- End piece of a fast tubular drive shaft in a robot's forearm; it links the tube to a motor coupling.
- Tube: steel, 34.9 mm outside, 1.5 mm wall.
- Datum: the shaft's free end. A splined hub with a D-shaped bore of 16.97 mm, its flat 7 mm from the axis, is pressed over the last 20 mm.
- The coupling sleeve, 34 mm outside, covers the last 46 mm of one shaft and the last 26 mm of the other, and must not touch the tube.
- Torque 11 N m, 28 at peak; up to 5150 rpm, so it must run true.
- Two per robot, 40 a year.

Speed matters more here than torque. At 28 N m a 17 mm shaft sees only 29 MPa in its full section, and a little more at the flat.

I turn the stub from 16MnCr5, which welds readily to the tube. A spigot of 31.7 x 20 mm enters the tube's 31.9 mm bore and keeps the two in line. A 3 mm flange of the tube's own diameter then meets its end, for a weld round the outside.

The 17 mm journal is 52 mm long. The sleeve covers at most 46 of that, which leaves at least 6 mm before the flange. The journal is ground, so that the hub's 16.97 mm bore grips it evenly. A flat 1.5 mm deep over the last 20 mm keys the hub.

It isn't hardened, as nothing runs on it. After welding the whole shaft is straightened.

CAD program (OpenSCAD, mm):

```openscad
// Motor stub. z = 0 is the flange's face at the journal; the shaft's free end, from which the brief measures, is at z = 52.

$fn = 96;
eps = 0.01;

size = 0.5;  // lead-in chamfer at every square outside corner

SHAFT_D = 17;
SHAFT_TUBE = [34.925, 1.5];
STUB_SPIGOT = [15.85, 20];  // radius, length
STUB_FLANGE = 3;
STUB_LENGTH = 52;
FLAT_LENGTH = 20;
SHAFT_FLAT = SHAFT_D / 2 - 1.5;


// An end of a drive shaft: z from its collar, which here is the flange that is welded to the tube; behind it the spigot.
module stub() {
    r = SHAFT_D / 2;
    spigot = STUB_SPIGOT[0];
    rim = SHAFT_TUBE[0] / 2;
    bottom = -STUB_FLANGE - STUB_SPIGOT[1];

    rotate_extrude()
        polygon([
            [0, bottom],
            [spigot - size, bottom],
            [spigot, bottom + size],
            [spigot, -STUB_FLANGE],
            [rim - size, -STUB_FLANGE],
            [rim, -STUB_FLANGE + size],
            [rim, -size],
            [rim - size, 0],
            [r, 0],
            [r, STUB_LENGTH - size],
            [r - size, STUB_LENGTH],
            [0, STUB_LENGTH]
        ]);
}


module mill_flat(flat, z0, z1) {
    translate([flat, -15, z0])
        cube([5, 30, z1 - z0 + eps]);
}


difference() {
    stub();
    mill_flat(SHAFT_FLAT, STUB_LENGTH - FLAT_LENGTH, STUB_LENGTH);
}
```
